Guide bush for a vertical mast that lowers a 2.6 t machine; one sits at each end of a hub.

- Mast: 170 mm, ground and chromed, sliding 820 mm at up to 20 mm/s, often at only about 1 mm/min.
- Seat: a 200 mm bore through a 25 mm plate. The bush goes in from the plate's outer face and may reach 80 mm inward from it.
- Four M8 threads in the plate on a 218 mm circle, the first at 45°.
- Side load: 23 kN at worst.
- A bought wiper, 170 x 185 x 10 mm, must sit at the outer end and keep granite slurry out.
- It is greased by gun through an M6 nipple, reached from the side at 65°.
- Outside the plate, neighbours start 123 mm from the axis.
- Two a year.

Very slow sliding under grease, with grit about, suits phosphor bronze on chrome. I turn the bush from spun-cast tube, then drill it.

The bore is 170.2 mm, for 0.2 mm of play. It guides over about 67 mm of length, so 23 kN gives 23,000 / (170 × 67) = 2.0 MPa.

The 199.94 mm spigot reaches 58 mm inward and has a lead-in taper for entering the seat. The flange is 236 mm across, which leaves 5 mm to the neighbours and 4.5 mm of metal outside the screw holes.

The flange is 24 mm thick because it does two jobs. Its outer 10 mm hold the wiper. Below that runs a grease groove, 4 mm wide and 1 mm deep, fed from the nipple by a 3 mm hole. Grease therefore enters just behind the wiper, where grit would first arrive, and the nipple stays outside the hub.

The model, in FreeCAD:

```python
"""Mast bush."""

import math
import FreeCAD as App
import Part
from FreeCAD import Vector

MAST_D = 170
MAST_SEAT = 200
MAST_BUSH_PCD = 218
MAST_BUSH = (MAST_D + 0.2, MAST_SEAT - 0.06, 58, 236, 24)
MAST_WIPER = (MAST_D, 185, 10)
GREASE_Z = 7
GREASE_W = 4
GREASE_DEEP = 1
GREASE_WAY = 3
MAST_NIPPLE = 65
G14, G12, G34 = 13.157, 20.955, 26.441  # ISO 228 pipe threads G1/4, G1/2 and G3/4
NIPPLE_THREAD = 10
PITCH = {3: 0.5, 4: 0.7, 5: 0.8, 6: 1, 8: 1.25, 10: 1.5, 12: 1.75, 16: 2, 18: 1, 20: 2.5, G14: 1.337, G12: 1.814, G34: 1.814}
CLEAR = {3: 3.4, 4: 4.5, 5: 5.5, 6: 6.6, 8: 9, 10: 11, 12: 13.5, 16: 17.5, 20: 22}
LEAD = 1  # the drills start this far above the face


def polar(radius, angle, z=0):
    return Vector(radius * math.cos(math.radians(angle)), radius * math.sin(math.radians(angle)), z)


def circle_of(pcd, count, start=0, z=0):
    return [polar(pcd / 2, start + 360 * k / count, z) for k in range(count)]


def drill(shape, places, axis, d, depth, point=False):
    """Drill from each place along axis, a unit vector into the material."""
    for place in places:
        shape = shape.cut(Part.makeCylinder(d / 2, depth + LEAD, place - axis * LEAD, axis))
        if point:
            shape = shape.cut(Part.makeCone(d / 2, 0, 0.3 * d, place + axis * depth, axis))
    return shape


def core_drill(d):
    return round((d - PITCH[d]) * 10 + 0.01) / 10


def tap_blind(shape, places, axis, d, depth):
    shape = drill(shape, places, axis, d, depth)
    return drill(shape, places, axis, core_drill(d), depth + 3 * PITCH[d], point=True)


def half_section(outside, inside):
    points = [Vector(x, 0, z) for x, z in outside + inside[::-1]]
    return Part.Face(Part.makePolygon(points + points[:1]))


def bush_profile(bore, outside, length, flange, t, wiper):
    mouth = [(bore / 2, t - wiper[2]), (wiper[1] / 2, t - wiper[2]), (wiper[1] / 2, t - 0.5), (wiper[1] / 2 + 0.5, t)]
    return ([(outside / 2 - 1, -length), (outside / 2, 2 - length), (outside / 2, 0), (flange / 2, 0), (flange / 2, t - 0.5), (flange / 2 - 0.5, t)],
            [(bore / 2 + 1, -length), (bore / 2, 1 - length), *mouth])


bore, _, _, flange, t = MAST_BUSH
MAST_BUSH_HOLES = circle_of(MAST_BUSH_PCD, 4, 45, t)
hole = CLEAR[8]

bush = half_section(*bush_profile(*MAST_BUSH, MAST_WIPER)).revolve(Vector(0, 0, 0), Vector(0, 0, 1), 360)
bush = bush.cut(Part.makeCylinder(bore / 2 + GREASE_DEEP, GREASE_W, Vector(0, 0, GREASE_Z - GREASE_W / 2)))

nipple = polar(flange / 2, MAST_NIPPLE, GREASE_Z)
inward = polar(-1, MAST_NIPPLE)
bush = tap_blind(bush, [nipple], inward, 6, NIPPLE_THREAD)
bush = drill(bush, [nipple], inward, GREASE_WAY, (flange - bore) / 2)
bush = drill(bush, MAST_BUSH_HOLES, Vector(0, 0, -1), hole, t)

result = bush
Part.show(result)
```
